- Carries and insulates the winding of a small electromagnet that runs on 24 V pulses.
- It slides onto the centre leg of an E-shaped steel core. Datum: the leg's axis and its pole face.
- Leg: 14 × 15 mm, 21 mm long behind the pole face. The outer legs begin 14 mm from the axis, on the two sides where the leg measures 14 mm across.
- On the two open sides there is room to 15 mm from the axis.
- An armature swings in front of the pole face and comes within 0.35 mm of it; nothing may stand proud of that face.
- Winding: 1,700 turns of 0.2 mm enamelled wire, at no more than 0.7 fill. It is varnished in place.
- A thermal fuse on the winding opens at 115 °C.
- 300 a year, with no budget for a mould.

With no mould allowed, a bobbin with two flanges is quickest to print. Sintered PA12 insulates, needs no supports between the flanges and melts well above the fuse's 115 °C.

The bore is 15.4 × 14.4 mm, 0.2 mm clear of the leg all round. Varnish fills that gap later. The length is 20.5 mm on a 21 mm leg, so the front flange sits 0.5 mm behind the pole face and the armature can't touch it.

Walls and flanges are 1 mm thick. That leaves a winding space 18.5 mm long, and I plan the winding 5 mm deep. The copper takes 1,700 × 0.0314 = 53 mm² of those 92 mm², a fill of 0.58. The enamel needs room too: grade 1 wire measures up to 0.226 mm over it, so 80 turns go in a layer and the 22 layers stand 5.0 mm deep. Order grade 1, and lay it in neat layers.

The flanges stand 0.4 mm above the winding to hold its outer turns. They reach 13.6 mm towards the outer legs, which leaves 0.4 mm there, and 14.1 mm on the open sides. The tube's corners have a 1 mm radius so that they don't nick the enamel.

The model, in FreeCAD:

```python
"""Bobbin. Z runs back along the leg's axis and X along its 15 mm side.

The origin is the bobbin's middle, so the pole face lies at Z = -10.75.
"""

import FreeCAD as App
import Part
from FreeCAD import Vector

LEG = 7
STACK = 15
BOBBIN_L, BOBBIN_WALL, BOBBIN_PLAY, COIL_BUILD = 20.5, 1, 0.2, 5


def round_leg(out):
    """An outline that stands this far off the bobbin's bore."""
    return STACK + 2 * (BOBBIN_PLAY + out), 2 * (LEG + BOBBIN_PLAY + out), out


def rounded_block(length, width, radius, z, height):
    """A block centred on the Z axis, with its upright edges rounded."""
    block = Part.makeBox(length, width, height, Vector(-length / 2, -width / 2, z))
    upright = [e for e in block.Edges if e.BoundBox.ZLength > height / 2]
    return block.makeFillet(radius, upright)


tube = rounded_block(*round_leg(BOBBIN_WALL), -BOBBIN_L / 2, BOBBIN_L)
flanges = [
    rounded_block(*round_leg(BOBBIN_WALL + COIL_BUILD + 0.4), z, BOBBIN_WALL)
    for z in (-BOBBIN_L / 2, BOBBIN_L / 2 - BOBBIN_WALL)
]
bobbin = tube.multiFuse(flanges).removeSplitter()

bore_l, bore_w = round_leg(0)[:2]
bore = Part.makeBox(bore_l, bore_w, BOBBIN_L, Vector(-bore_l / 2, -bore_w / 2, -BOBBIN_L / 2))
bobbin = bobbin.cut(bore).removeSplitter()

result = bobbin
Part.show(result)
```
